- One of two opposed blades that cut grass and light scrub; 600 a year, plus spares.
- Datum: rotor axis and cutting plane. It turns clockwise seen from above, at 2,250 rpm.
- Holder: flat underside 13 mm above the cutting plane, 60 mm wide, ending at radius 240.
- Holder holes: 10.5 mm at radii 175 and 215. M10 bolts come from below, with heads 6.4 mm high.
- The cutting corner must sweep a radius of 400 mm. The deck's side rim stands at 412, its roof 70 mm above the cutting plane.
- Nothing may hang below the cutting plane.
- It must lift the grass before cutting, and throw clippings up and aft.
- Stones and sand are common.

Sand wears the edge and stones hit it, so the steel must be hard and tough: 42CrMo4, 5 mm thick, laser-cut, folded, then quenched and tempered. The edge is ground after that.

The root lies 8 mm above the cutting plane, flat against the holder. That lifts the 6.4 mm bolt heads clear of the cut. Between radii 248 and 288 the blade steps down to the plane.

This step costs strength. The outer part pulls with about 7.7 kN, and 7.7 kN × 8 mm / 250 mm³ gives up to 246 MPa of bending, another reason to harden it. The bends have a 13 mm inner radius.

The edge starts at radius 298, bevelled at 30° with a 0.5 mm land. It stands 38 mm ahead of the blade's middle, so the tip is cut at 398 mm to sweep 400.

Behind the edge a 28 mm wing rises at 30° and draws the grass up.

The 60 mm strip meets the edge and the wing at radius 298 in two inner corners. If they were sharp, quenching or a stone could start a crack there, and the blade's end would fly off. So both corners have a 6 mm radius, laser-cut in the blank; it ends at radius 292, clear of the step's lower bend.

The part in build123d (millimetres):

```python
"""Blade. Its origin lies on the spindle's axis. It turns clockwise from above, so the edge at -y leads; the wing behind it draws the grass up"""

from math import atan2, cos, degrees, radians, sin, tan
from build123d import *

CUT_D = 800
BLADE_ROOT = 150
BLADE_W = 60
BLADE_T = 5
BLADE_BOLT_R = (175, 215)
BLADE_BEVEL = 30
BLADE_LAND = 0.5
BLADE_SET, BLADE_JOGGLE, BLADE_BEND_R = 8, (248, 288), 13  # the set lifts every bolt head above the cut
EDGE_START, EDGE_LEAD, WING = 298, 38, (36, 28, 30)  # the wing: behind the blade's middle, width and angle
CORNER_R = 6  # in the inner corners where edge and wing leave the strip: sharp ones would crack
AFT = (1, 0, 0)
LOW = (Align.CENTER, Align.CENTER, Align.MIN)


def polar(r, angle, about=(0, 0)):
    return about[0] + r * cos(radians(angle)), about[1] + r * sin(radians(angle))


def shifted(points, gap):
    """An open line moved to its left by gap."""
    turns = [degrees(atan2(b[1] - a[1], b[0] - a[0])) for a, b in zip(points, points[1:])]
    out = []
    for p, a, b in zip(points, turns[:1] + turns, turns + turns[-1:]):
        half = ((b - a + 180) % 360 - 180) / 2
        out.append(polar(gap / cos(radians(half)), a + half + 90, p))
    return out


def outline(points, r=0):
    """A polygon with its corners rounded to r."""
    with BuildSketch() as sketch:
        with BuildLine():
            Polyline(*points, close=True)
        make_face()
        if r:
            fillet(sketch.vertices(), r)
    return sketch.sketch


def folded(points, t, r):
    """The section of a folded sheet that lies to the left of a line, with inner bend radius r."""
    other = shifted(points, t)
    with BuildSketch() as sketch:
        add(outline(points + other[::-1]))
        for a, b, c, d in zip(points, points[1:], points[2:], other[1:]):
            to_left = (b[0] - a[0]) * (c[1] - b[1]) > (b[1] - a[1]) * (c[0] - b[0])
            for corner, radius in ((b, r + t * to_left), (d, r + t * (not to_left))):
                fillet(sketch.vertices().sort_by_distance((*corner, 0))[0], radius)
    return sketch.sketch


BLADE_TIP = (CUT_D ** 2 / 4 - EDGE_LEAD ** 2) ** 0.5

t, knee = BLADE_T, (WING[0], 0)
start = EDGE_START - CORNER_R - 1  # edge and wing are drawn from here, then cut back to EDGE_START
side = [(BLADE_ROOT, BLADE_SET), (BLADE_JOGGLE[0], BLADE_SET), (BLADE_JOGGLE[1], 0), (BLADE_TIP, 0)]
bevel = [(-EDGE_LEAD, 0), (0, 0), (0, t), ((t - BLADE_LAND) / tan(radians(BLADE_BEVEL)) - EDGE_LEAD, t), (-EDGE_LEAD, BLADE_LAND)]
with BuildPart() as blade:
    extrude(Plane.XZ * folded(side, t, BLADE_BEND_R), BLADE_W / 2, both=True)
    extrude(Plane.YZ.offset(start) * outline(bevel), BLADE_TIP - start, dir=AFT)
    extrude(Plane.YZ.offset(start) * folded([(0, 0), knee, polar(*WING[1:], knee)], t, BLADE_BEND_R), BLADE_TIP - start - 5, dir=AFT)
    for s in (-1, 1):  # clears the strip's sides up to EDGE_START, and leaves the corners rounded
        extrude(outline([(0, s * BLADE_W / 2), (EDGE_START, s * BLADE_W / 2), (EDGE_START, s * 100), (0, s * 100)], CORNER_R), 30, both=True, mode=Mode.SUBTRACT)
    with Locations(*[(r, 0, BLADE_SET) for r in BLADE_BOLT_R]):
        Cylinder(10.5 / 2, t, align=LOW, mode=Mode.SUBTRACT)

result = blade.part
```
